Under a vertical vacuum motor of 960 g that runs at 32,000 rpm, this piece carries the weight, keeps vibration out of the housing and stops the motor from turning when it starts with 0.4 N m. The motor ends below in a square of 24 mm with 4 mm corners, 6 mm long. The housing has a square seat for the piece, 33.8 mm wide at its mouth with 6 mm corners and 6 mm deep, drafted by 1°. The seat's floor lies 4 mm below the motor's end, on the same axis. Warm air flows past. One goes into each of 30,000 machines a year.

Both neighbours are square, so a square rubber cup between them can take the torque by its shape alone. EPDM stands the warm air, and compression moulding suits such a thick, simple piece.

The cup is 34 mm square and 10 mm high, with a pocket of 24 mm that is 6 mm deep. That leaves 5 mm of rubber at the sides and 4 mm below, so the motor's square end touches the housing nowhere. The outside tapers by 1° like the seat and is a few hundredths larger, so it sits without play. The upper 4 mm stand free above the seat.

The motor's 4 mm corners leave half a side flat for only 8 mm, so its force acts about 5.33 mm from the middle. At the start, each side takes about 0.4 / (4 × 0.00533) = 18.8 N on half its face. The seat backs only the lowest 2 mm of that face. Even on these 8 × 2 mm alone it is 1.2 MPa on average, which the rubber bears for the moment of a start. The weight adds only 0.016 MPa on the floor.

The part in build123d (millimetres):

```python
"""Motor foot."""

from build123d import *

DRAFT = 1
MOTOR_KEY = 24
ADD = Mode.ADD
CUT = Mode.SUBTRACT
HERE = Location()


def rect(x0, x1, y0, y1, r=0):
    with BuildSketch() as outline:
        with Locations(((x0 + x1) / 2, (y0 + y1) / 2)):
            Rectangle(abs(x1 - x0), abs(y1 - y0))
        if r:
            fillet(outline.vertices(), r)
    return outline.sketch


def around(place, length, width, r=0):
    return rect(place[0] - length / 2, place[0] + length / 2, place[1] - width / 2, place[1] + width / 2, r)


def drafted(outlines, z0, z1, mode=ADD, draft=DRAFT, at=HERE):
    """Extrudes outlines from z0 to z1; they narrow by the draft on the way."""
    solids = []
    for outline in outlines if isinstance(outlines, list) else [outlines]:
        face = outline.face() if outline.face().normal_at().Z > 0 else -outline.face()
        solid = extrude(face, abs(z1 - z0), taper=draft, mode=Mode.PRIVATE).solid()
        solids.append(at * Pos(0, 0, z0) * (solid if z1 > z0 else solid.mirror(Plane.XY)))
    add(solids, mode=mode)


with BuildPart() as foot:
    drafted(around((0, 0), MOTOR_KEY + 10, MOTOR_KEY + 10, 6), 6, -4)
    drafted(around((0, 0), MOTOR_KEY, MOTOR_KEY, 4), 6, 0, CUT)

result = foot.part
```
